The rear bearings of a router spindle sit in a hardened steel sleeve, which must slide a few tenths of a millimetre as the shaft warms. This part guides that sleeve inside the aluminium bearing carrier.

Zero is the carrier's lower joint face, with heights upward. The carrier's 86.00 mm bore runs from -6 mm to a recess floor at 17 mm. Eight spring pockets, 8 mm across, open in that floor on a 100 mm circle. The sleeve is 77.98 to 77.988 mm in diameter from -13 to 21 mm, where its wide flange begins. The bearings occupy -9 to 21 mm. Leave the flange room to drop 0.15 mm during tool release. The motor's coil heads end at -16 mm.

The radial load reaches 550 N, with vibration all day, and the parts can warm by 30 K. The sleeve must neither stick nor rattle. Make 400 a year.

The sleeve makes tiny strokes under vibration, which would wear a bare aluminium bore. Such a bore would also open 78 × 11e-6 × 30 = 0.026 mm more than the steel sleeve when warm, adding to its play. A liner of 100Cr6, turned, hardened and ground, resists wear and opens less.

Shrunk in, its bore must be 78.000 to 78.008 mm, giving the sleeve 0.012 to 0.028 mm of play. The carrier's grip closes the bore by about 0.045 mm, so if it were finished to 78.00 mm before fitting, the sleeve would not go in. The bore is therefore made 77.8 mm, and ground to size once the liner is in the carrier. With the grip, that leaves about 0.25 mm to grind out across the diameter. The liner is 33 mm long and starts at -13 mm, below the carrier's own bore, so that it backs nearly the whole length of both bearings. It still stays 3 mm above the coil heads.

The outside is 86.08 mm, shrunk into the carrier with 0.08 mm of interference. A collar 90 mm across and 3 mm thick lands on the recess floor and sets the depth. It stops 1 mm short of the spring pockets and 1 mm below the sleeve's flange. A 2 mm relief under the collar lets the grinding wheel run out.

The part in CadQuery (millimetres):

```python
"""Carrier liner. Zero is its lower end, 13 mm below the carrier's lower joint face."""

import cadquery as cq

COVER_H = 12
NOSE_H = 52
HOUSING_H = 231
FACE_Z = 135  # gauge length of the holder
COVER_Z = FACE_Z + 6
NOSE_Z = COVER_Z + COVER_H
HOUSING_Z = NOSE_Z + NOSE_H
CARRIER_Z = HOUSING_Z + HOUSING_H
REAR_BEARING_Z = CARRIER_Z - 9
SLEEVE_D = 78
BORE_STOCK = 0.2  # across the bore, which is ground to SLEEVE_D once the liner is in the carrier
LINER_D = 86
LINER_SHRINK = 0.08
RECESS_FLOOR = 17
SLEEVE_Z = REAR_BEARING_Z - 4
LINER_H = 33
LINER_COLLAR = CARRIER_Z + RECESS_FLOOR - SLEEVE_Z

outside = [
    ((LINER_D + LINER_SHRINK) / 2 - 0.5, 0),
    ((LINER_D + LINER_SHRINK) / 2, 0.5),
    ((LINER_D + LINER_SHRINK) / 2, LINER_COLLAR - 2),
    (42.7, LINER_COLLAR - 2),
    (42.7, LINER_COLLAR),
    (45, LINER_COLLAR),
    (45, LINER_H - 0.3),
    (45 - 0.3, LINER_H),
]
inside = [
    ((SLEEVE_D - BORE_STOCK) / 2, 0),
    ((SLEEVE_D - BORE_STOCK) / 2, LINER_H - 0.5 - BORE_STOCK / 2),  # grinding leaves a chamfer of 0.5
    (SLEEVE_D / 2 + 0.5, LINER_H),
]

result = (
    cq.Workplane("XZ")
    .polyline(outside + inside[::-1])
    .close()
    .revolve(360, (0, 0, 0), (0, 1, 0))
)
```
